- Closes the front of a swivel housing and keeps its bearings in, against the air pressure that drives the spindle forward.
- Datum: the housing's front face, 51 across inside a 1.5 chamfer, with an M45 x 1 internal thread.
- Below: a flat shelf, 26 under the axis, which runs on to 8 in front of the datum.
- Front bearing: outer ring 42 across, its face 8 inside the housing. Only the outer ring may be touched, from 38 outward.
- The spindle's nose, 36 across, turns through this part at 60 rpm.
- A set screw in the nose, in a hole 4 across and 9.5 in front of the datum, must stay reachable.
- Thrust: 10 bar on a 25 diameter, 490 N.
- Dry ice, grit and grease in front. It comes out when bearings are changed. 30 a year.

A threaded ring holds 490 N without screws and leaves the middle free for the spindle. I turn it from stainless 303, since it faces the cold and wet; thread and bore are cut together so that they run true.

The threaded shank is 8.5 long, 0.5 more than the depth of the bearing. Its bore opens to 38 at the end, so it presses on the outer ring only: 490 N on the 251 mm2 between 38 and 42 is 2 MPa. The two bearings may each be 0.12 narrow: with a shank of 8 the flange would meet the housing first, and their outer rings would lie 0.24 loose. With 8.5 the flange stays 0.5 off the housing, or 0.26 with the narrowest bearings, and the ring tightens on the bearing alone.

The rest of the bore is 36.6. That leaves 0.3 round the nose, a narrow gap that keeps coarse grit from the bearing.

The flange is 51 across, which clears the shelf by 0.5, and 5.5 thick. Its front stands 6 in front of the housing and the set screw's hole begins at 7.5, so 1.5 stays free. Two 3 mm holes in the rim take a pin spanner.

The part in CadQuery (millimetres):

```python
"""Front ring."""

import cadquery as cq

RING_PITCH, RING_RELIEF = 1, 2  # the thread's pitch, and the length of its relief groove
EDGE = 0.5  # usual chamfer
CLIP_ROOM = 38
RING_D, RING_T, RING_THREAD, RING_L, RING_BORE = 51, 6, 45, 8, 36.6  # RING_T and RING_L run from the housing's face
RING_GAP = 0.5  # from housing to flange, so that the ring tightens on the bearing alone
RING_PINS = (225, 315)  # for a pin spanner

root = RING_THREAD - 1.6 * RING_PITCH
ring = (
    cq.Workplane("XZ")
    .moveTo(CLIP_ROOM / 2, -RING_L)
    .lineTo(RING_THREAD / 2 - 0.7, -RING_L)
    .lineTo(RING_THREAD / 2, 0.7 - RING_L)
    .lineTo(RING_THREAD / 2, RING_GAP - RING_RELIEF)
    .lineTo(root / 2, RING_GAP - RING_RELIEF)
    .lineTo(root / 2, RING_GAP)
    .lineTo(RING_D / 2, RING_GAP)
    .lineTo(RING_D / 2, RING_T - 1)
    .lineTo(RING_D / 2 - 1, RING_T)
    .lineTo(RING_BORE / 2 + EDGE, RING_T)
    .lineTo(RING_BORE / 2, RING_T - EDGE)
    .lineTo(RING_BORE / 2, 1 - RING_L)
    .close()
    .revolve(360, (0, 0, 0), (0, 1, 0))
)

pin_hole = cq.Workplane("YZ", origin=(RING_D / 2, 0, RING_T / 2)).circle(3 / 2).extrude(-3)
for turn in RING_PINS:
    ring = ring.cut(pin_hole.rotate((0, 0, 0), (0, 0, 1), turn))

result = ring
```
